- Joins a strut's barrel to its universal joint, and lets the strut's thrust be measured: 450 N either way, with 11 N still to be seen.
- Datum: the joint's pivot.
- Joint block: 8 mm wide, on a 3 mm dowel, 14 mm long, that must sit fast here. Another 14 mm fork swings past at right angles, up to 50° off axis.
- Barrel: M14 × 0.5 spigot, 5.5 mm long, its shoulder 21 mm from the pivot. It carries a 13 × 0.7 O-ring.
- Gauge: round full bridge, 12.6 mm across with a 5.5 mm bore, bonded inside the sealed space.
- The barrel's air must pass out here through a 5 mm stick-on membrane.
- Stay within the barrel's 20 mm diameter. Disinfectant outside.
- 60 a year.

All the thrust has to bend the surface under the gauge. The fork therefore hangs on a 6 mm stem in the middle of a 1.2 mm diaphragm, which is also the floor of the threaded socket. A 1.1 mm slot behind the diaphragm frees it all round, with 0.5 mm root radii. I estimate 180 MPa at 450 N, still to be tested; the stem itself sees 18 MPa.

The bar is 420 stainless, sold hardened and tempered to 600 MPa yield, so no later heat treatment can warp the diaphragm. Socket and diaphragm are turned, then the ears are milled and reamed. The stem is cut last, so no cutting force passes through the diaphragm.

The ears' 2.98 mm holes hold the dowel by press fit. Sharp inner edges on the ears just miss the 50°: when the joint leans about both its pins at once, they meet the other fork's 7 mm wide ears from 49° on, and overlap them by 0.05 mm at 50°. A 0.2 mm chamfer along these edges leaves 0.08 mm clear there. A 2 mm hole through the stem lets the air out under the membrane. The boss is 16 mm across, and the O-ring's bore has a 20° lead-in.

The model, in CadQuery:

```python
"""Tail fork. The barrel's joint fork and the strut's load cell in one piece, of bar that is sold hardened and tempered; the gauge lies on the floor of its socket."""

import math
import cadquery as cq

FORK_D = 14
FORK_DEEP = 7.9
EAR_ROOT, LEAD_IN = 2.3, 0.4
STRUT_EAR, STRUT_EAR_HOLE = 3, 2.98  # half the ear's width; the dowel is pressed into both ears
STRUT_SLOT = 8.06  # milled, so 0.06 wider than the joint block; this float lies square to the strut and adds nothing to its play
EAR_EDGE, EAR_EDGE_TO = 0.2, 5  # chamfer that clears the other fork's ears at 50 degrees; it ends short of the ears' root radius
BOSS_D = 16
BOSS_AT = 11.5
TAIL_AT = 21
FINE_PITCH = 0.5
SOCKET_THREAD = 6.3
SEAL_OVER = 0.3
SEAL_DEEP = 2.1
SEAL_LEAD_LONG, SEAL_LEAD_ANGLE = 0.7, 20  # lead-in to ISO 3601-2, wider than the unsqueezed ring and ending short of its groove; its edges are rounded in polishing
TAIL_THREAD = 14
STEM_D, STEM_LONG, STEM_ROOT, DIAPHRAGM = 6, 1.1, 0.5, 1.2
GAUGE_AT = BOSS_AT + DIAPHRAGM
VENT_HOLE = 2


def seam_socket(z, d):
    """Threaded socket of a barrel seam with its mouth at z, and the bore for the O-ring with its lead-in."""
    bore, flare = d + SEAL_OVER, SEAL_LEAD_LONG * math.tan(math.radians(SEAL_LEAD_ANGLE))
    return [
        (d / 2, z - SOCKET_THREAD),
        (d / 2, z - SEAL_DEEP - 0.15),
        (bore / 2, z - SEAL_DEEP),
        (bore / 2, z - SEAL_LEAD_LONG),
        (bore / 2 + flare, z),
    ]


def fork_waste(ear, hole, slot):
    """What is taken off a fork's end to leave two round ears with their pin hole, led in from +y."""
    sides = (
        cq.Workplane("XZ")
        .moveTo(-FORK_D, -FORK_DEEP)
        .lineTo(FORK_D, -FORK_DEEP)
        .lineTo(FORK_D, FORK_DEEP)
        .lineTo(ear + EAR_ROOT, FORK_DEEP)
        .tangentArcPoint((-EAR_ROOT, -EAR_ROOT))
        .lineTo(ear, 0)
        .threePointArc((0, -ear), (-ear, 0))
        .lineTo(-ear, FORK_DEEP - EAR_ROOT)
        .tangentArcPoint((-EAR_ROOT, EAR_ROOT))
        .lineTo(-FORK_D, FORK_DEEP)
        .close()
        .extrude(FORK_D, both=True)
    )
    pin = cq.Workplane("XZ").circle(hole / 2).extrude(FORK_D, both=True)
    lead_in = cq.Solid.makeCone(
        hole / 2 + LEAD_IN, hole / 2 - LEAD_IN, 2 * LEAD_IN,
        cq.Vector(0, FORK_D / 2, 0), cq.Vector(0, -1, 0),
    )
    return (
        sides
        .union(cq.Workplane("XY").box(2 * FORK_D, slot, 2 * FORK_DEEP))
        .union(pin)
        .union(cq.Workplane(obj=lead_in))
    )


boss = (
    cq.Workplane("XY", origin=(0, 0, BOSS_AT))
    .circle(BOSS_D / 2)
    .extrude(TAIL_AT - BOSS_AT)
    .faces("<Z").edges().chamfer(0.5)
    .faces(">Z").edges().chamfer(0.2)
)

socket = (
    cq.Workplane("XZ")
    .polyline([
        (0, GAUGE_AT),
        ((TAIL_THREAD - FINE_PITCH) / 2, GAUGE_AT),
        ((TAIL_THREAD - FINE_PITCH) / 2, TAIL_AT - SOCKET_THREAD),
        *seam_socket(TAIL_AT, TAIL_THREAD),
        (0, TAIL_AT),
    ])
    .close()
    .revolve(360, (0, 0, 0), (0, 1, 0))
)

groove = cq.Sketch().rect(FORK_D, STEM_LONG).vertices().fillet(STEM_ROOT).reset()
stem_waste = (
    cq.Workplane("XZ")
    .placeSketch(groove.moved(cq.Location(cq.Vector((STEM_D + FORK_D) / 2, BOSS_AT - STEM_LONG / 2, 0))))
    .revolve(360, (0, 0, 0), (0, 1, 0))
)

# the ears' four inner edges
ear_edges = (
    cq.Workplane("XY")
    .rarray(2 * STRUT_EAR, STRUT_SLOT, 2, 2)
    .polygon(4, 2 * EAR_EDGE)
    .extrude(EAR_EDGE_TO, both=True)
)

vent = cq.Workplane("XY").circle(VENT_HOLE / 2).extrude(TAIL_AT, both=True)

result = (
    cq.Workplane("XY", origin=(0, 0, -STRUT_EAR))
    .circle(FORK_D / 2)
    .extrude(BOSS_AT + STRUT_EAR)
    .union(boss)
    .cut(socket)
    .cut(stem_waste)
    .cut(fork_waste(STRUT_EAR, STRUT_EAR_HOLE, STRUT_SLOT))
    .cut(ear_edges)
    .cut(vent)
)
```
